Each wheel axle of a 45 kg outdoor patrol robot needs a bearing housing in the chassis wall. Measure along the axle from the wall's outer face, outward positive.

The wall is 3.4 mm sheet with a 55 mm hole and four M6 threads at 45 degrees on a 74 mm circle. Two 6004 bearings (20 x 42 x 12) lie at -28 to -16 and -10 to +2. A 25 x 42 x 7 lip seal lies at +6 to +13. A belt pulley, 53 mm across, ends at -31, but its 26 mm boss runs on to the inner bearing at -28; the wheel's hub starts at +15. Housing, axle and pulley go in together from outside.

The tyre loads the axle at +31 with 660 N upward, and with 90 N sideways, either way, at 100 mm radius. The belt pulls with 600 N at -46, fore or aft. On the two rear axles a gearmotor also hangs at -99.5. It weighs 27 N, and at its peak of 25 N m its 100 mm torque arm makes it push the axle with 250 N, at worst the same way as the belt. Expect rain and grit. We need 200 a year.

The bearings straddle the wall, so the housing is a flanged sleeve, turned from 6061 and anodised. A 54.8 mm spigot centres it in the 55 mm hole, and the pulley passes the same hole. The 88 mm flange is 6 mm thick and has four 6.6 mm holes for the M6 screws. It's bedded on the bare wall in anaerobic sealant, with activator because the housing is anodised, and the screws have thread lock, so that rain stays out of the chassis.

One bore, 41.985 mm, takes both bearings and the seal. It's cut in one chucking, so all three share an axis. A 37 mm lip at the inner end stops the inner bearing and takes inward side load. A circlip groove behind the outer bearing takes the outward load.

The bearings' centres are 18 mm apart. On a front axle the outer one carries 660 x 53 / 18 + 90 x 100 / 18 = 2.4 kN, or 2.6 with the belt's pull, which is 5.2 MPa on its 42 x 12 mm seat. On a rear axle the inner one carries most: (660 x 35 + 90 x 100 + 27 x 95.5) / 18 = 1.9 kN upright and (600 x 42 + 250 x 95.5) / 18 = 2.7 kN fore or aft, together 3.3 kN or 6.6 MPa. That is still below the 6004's static rating of 5 kN. The sleeve ends at -30 and +13, clear of pulley and hub by 1 and 2 mm, and its lip clears the pulley's boss by 5.5 mm all round.

The model, in OpenSCAD:

```openscad
// Bearing housing. Z runs outward along the axle from the robot's centre plane; the wall's outer face is at z = 134.

$fn = 192;
eps = 0.01;

TUB_Y = 134;
DIAGONALS = [45, 135, 225, 315];
BOLT_R = 37;
SEAT_GRIP = 0.015;  // N7 seats for the outer rings
AXLE_BEARINGS = [106, 124];
COLLAR_Y = AXLE_BEARINGS[1] + 12;
HOUSING_Y = AXLE_BEARINGS[0] - 2;
HOUSING_FLANGE = TUB_Y + 6;
HOUSING_END = 147;
SPIGOT_D = 55;
HOUSING_D = 88;
HOUSING_HOLE = 6.6;
CIRCLIP_GROOVE = [44.5, COLLAR_Y - 0.1, COLLAR_Y + 1.9];  // DIN 472, 42 bore

edge = 0.5;
spigot_r = (SPIGOT_D - 0.2) / 2;
flange_r = HOUSING_D / 2;
boss_r = 52 / 2;
shoulder_r = 37 / 2;
seat_r = (42 - SEAT_GRIP) / 2;

// A turned contour (r, z), its outer corners chamfered.
module half_section() {
    polygon([
        // outside, upward
        [spigot_r - edge, HOUSING_Y],
        [spigot_r, HOUSING_Y + edge],
        [spigot_r, TUB_Y],
        [flange_r - edge, TUB_Y],
        [flange_r, TUB_Y + edge],
        [flange_r, HOUSING_FLANGE - edge],
        [flange_r - edge, HOUSING_FLANGE],
        [boss_r, HOUSING_FLANGE],
        [boss_r, HOUSING_END - edge],
        [boss_r - edge, HOUSING_END],
        // bore, downward
        [seat_r + edge, HOUSING_END],
        [seat_r, HOUSING_END - edge],
        [seat_r, AXLE_BEARINGS[0]],
        [shoulder_r + edge, AXLE_BEARINGS[0]],
        [shoulder_r, AXLE_BEARINGS[0] - edge],
        [shoulder_r, HOUSING_Y + edge],
        [shoulder_r + edge, HOUSING_Y]
    ]);
}

module groove(d, z0, z1) {
    translate([0, 0, z0])
        cylinder(d = d, h = z1 - z0);
}

module bearing_housing() {
    difference() {
        rotate_extrude() half_section();

        groove(CIRCLIP_GROOVE[0], CIRCLIP_GROOVE[1], CIRCLIP_GROOVE[2]);

        for (a = DIAGONALS)
            rotate([0, 0, a])
                translate([BOLT_R, 0, TUB_Y - eps])
                    cylinder(d = HOUSING_HOLE, h = HOUSING_FLANGE - TUB_Y + 2 * eps);
    }
}

bearing_housing();
```
